This is the body of a slide-in drone battery, open at its outer end, where a cap is welded on. From the inner end of its bay, 82.8 by 36.3 mm there and 84.5 by 38 mm at the mouth 94 mm further out, the shell must reach 94.3 mm. It holds 500 g of pouch cells, 77 mm wide and 30.6 mm thick, which swell by up to 9 %; their end plate, 73 by 33 mm, must rest 5 mm from the bay's end and take a 150 g shock. A connector of 24 by 7 mm passes through the inner end, 2 mm below the middle, with a flange 1.5 mm thick inside. Crews push packs in by feel, outdoors, and 360 are made a year; the case must not feed a fire.

A thin, deep box in hundreds a year is a moulding, and fire asks for a self-extinguishing grade: PC-ABS V0.

- Walls are 1.2 mm. Every millimetre saved goes to the cells, which keep at least 2.7 mm of free height, 9 % of their thickness.
- The sides widen toward the open end by about half a degree each. That follows the bay with 0.3 mm of play all round, and also frees the part from its core.
- Over the first 4 mm the nose narrows by a further 1.2 mm a side, so the pack finds its bay by feel.
- Two ribs, 68 mm long and 3 mm high, carry the cells' end plate above the connector's flange. A 150 g shock is 0.5 × 150 × 9.81 = 736 N on the ribs' drafted tops, some 149 mm², or 4.9 MPa. The floor under them is too weak for it alone: each rib lays 5.4 N per mm on it, 4 mm from the broad wall, which would bend it with up to 6 × 5.4 × 4 / 1.2² = 90 MPa, and PC-ABS yields at about 55 MPa. So twelve short ribs, 1 mm thick, 6 mm apart and as high as the long ones, tie each long rib to its broad wall. Each takes 5.4 × 6 = 32 N and is 4.2 mm deep with the floor under it, which makes 6 × 32 × 4 / (1 × 4.2²) = 44 MPa, even without the floor between them. Their sink marks fall on the narrowed nose, clear of the bay.
- The connector's opening is 0.1 mm larger all round.
- The mould parts at the rim, so no flash lies on the sliding faces.

The model, in build123d:

```python
"""Battery shell. x runs outward, and the bay's inner end lies at x = 86; z runs up from the bay's middle."""

import math
from build123d import *

SHELL_ROWS, SHELL_WALL = [(86.8, 79.8, 33.3), (90.8, 82.2, 35.7), (180.3, 83.9, 37.4)], 1.2  # its nose tapers
CELL_RIB_TOP = 91
CELL_RIB_Z = 11.5
SHORT_RIB_YS = range(-33, 34, 6)  # these tie the long ribs to the broad walls, and spare the floor a shock's bending
PLUG_W = 24
PLUG_T = 7
PLUG_Z = -2
CUT = Mode.SUBTRACT
END = Plane.YZ


def oblong(x0, x1, y0, y1, radius=0):
    with BuildSketch() as sketch:
        with Locations(((x0 + x1) / 2, (y0 + y1) / 2)):
            RectangleRounded(x1 - x0, y1 - y0, radius) if radius else Rectangle(x1 - x0, y1 - y0)
    return sketch.sketch


def centred(size, radius=0, grown=0, at=0):
    """An oblong of (width, height), so much larger all round, whose middle lies at a height."""
    width, height = size
    return oblong(-width / 2 - grown, width / 2 + grown, at - height / 2 - grown, at + height / 2 + grown, radius and radius + grown)


def pad(sketch, low, high, plane=Plane.XY, mode=Mode.ADD, draft=0):
    """Extrudes a sketch from low to high along the plane's normal."""
    extrude(plane.offset(low) * sketch, amount=abs(high - low), dir=plane.z_dir * math.copysign(1, high - low), taper=draft, mode=mode)


def tapered_box(rows, radius, mode=Mode.ADD):
    """A box along x through rows of (x, width, height)."""
    loft([END.offset(x) * oblong(-w / 2, w / 2, -h / 2, h / 2, radius) for x, w, h in rows], ruled=True, mode=mode)


SHELL_FLOOR = SHELL_ROWS[0][0] + SHELL_WALL


def shell_room():
    """The hollow of the shell, less the long and short ribs under the cells' end plate."""
    with BuildPart() as part:
        tapered_box([(max(x, SHELL_FLOOR), w - 2 * SHELL_WALL, h - 2 * SHELL_WALL) for x, w, h in SHELL_ROWS], 1.2)
        pad(centred((PLUG_W, PLUG_T), 0, 0.1, PLUG_Z), SHELL_ROWS[0][0], SHELL_FLOOR, END)
        for side in (1, -1):
            pad(centred((68, SHELL_WALL), at=side * CELL_RIB_Z), SHELL_FLOOR, CELL_RIB_TOP, END, CUT, draft=1)
            for y in SHORT_RIB_YS:  # from the middle of the long rib into the wall
                pad(Pos(y, 0) * centred((1, 7), at=side * (CELL_RIB_Z + 3.5)), SHELL_FLOOR, CELL_RIB_TOP, END, CUT, draft=1)
    return part.part


with BuildPart() as part:
    tapered_box(SHELL_ROWS, 2.4)
    add(shell_room(), mode=CUT)

result = part.part
```
